Three lamps on a circuit board show the owner what a pool robot is doing, and this part brings their light to the panel's face. The panel has three round-ended slots, 9.6 x 3.7 mm, side by side at a pitch of 11.3 mm. Behind them is a flat seat of 14.7 x 32.7 mm, about 3.9 mm below the outer surface; the lamps' board lies 7.9 mm behind that seat. After assembly the space behind the panel is filled with clear liquid resin, which must not run out through the slots. Outside are sun and pool water at up to 3 m. Yearly need: 30,000.

Three separate lenses would mean three small parts to glue and three chances of a leak. I join them on one carrier, moulded in translucent white PC and bonded to the seat from behind.

The carrier is 13 x 31 x 1.6 mm. It overlaps the slots by 1.7 mm at the sides and 2.3 mm at the ends, and that band of glue is what stops the resin. Three bars of 9.5 x 3.6 mm stand on it, with 0.05 mm of room all round. They are 3 mm high, so they end below the panel's surface, out of the way of scratches. The resin fills the gap to the lamps, so light meets no air on its way. The shared carrier lets a little light cross to the next bar; at 1.6 mm thick I accept that.

The part in FreeCAD (millimetres):

```python
"""Light guide."""

import FreeCAD as App
import Part
from FreeCAD import Vector

PANEL_Y = -73
LAMP_X = -35
LAMP_PITCH = 11.3
LAMP_SIZE = (9.5, 3.6)
LAMP_SPOTS = [(LAMP_X, PANEL_Y + k * LAMP_PITCH) for k in (-1, 0, 1)]


def rounded(width, length, height, r, z=0):
    box = Part.makeBox(width, length, height, Vector(-width / 2, -length / 2, z))
    corners = [e for e in box.Edges if abs(e.BoundBox.ZLength - height) < 1e-4]
    return box.makeFillet(r, corners)


def stadium(width, length, at=(0, 0)):
    x, y = at
    r = length / 2
    dx = width / 2 - r
    a = Vector(x - dx, y - r, 0)
    b = Vector(x + dx, y - r, 0)
    c = Vector(x + dx, y + r, 0)
    d = Vector(x - dx, y + r, 0)
    wire = Part.Wire([
        Part.LineSegment(a, b).toShape(),
        Part.Arc(b, Vector(x + width / 2, y, 0), c).toShape(),
        Part.LineSegment(c, d).toShape(),
        Part.Arc(d, Vector(x - width / 2, y, 0), a).toShape(),
    ])
    return Part.Face(wire)


def make_light_guide():
    guide = rounded(13, 31, 1.6, 2, z=-1.6)
    lamps = [
        stadium(*LAMP_SIZE, (0, y - PANEL_Y)).extrude(Vector(0, 0, 3))
        for _, y in LAMP_SPOTS
    ]
    return guide.multiFuse(lamps).removeSplitter()


result = make_light_guide()
Part.show(result)
```
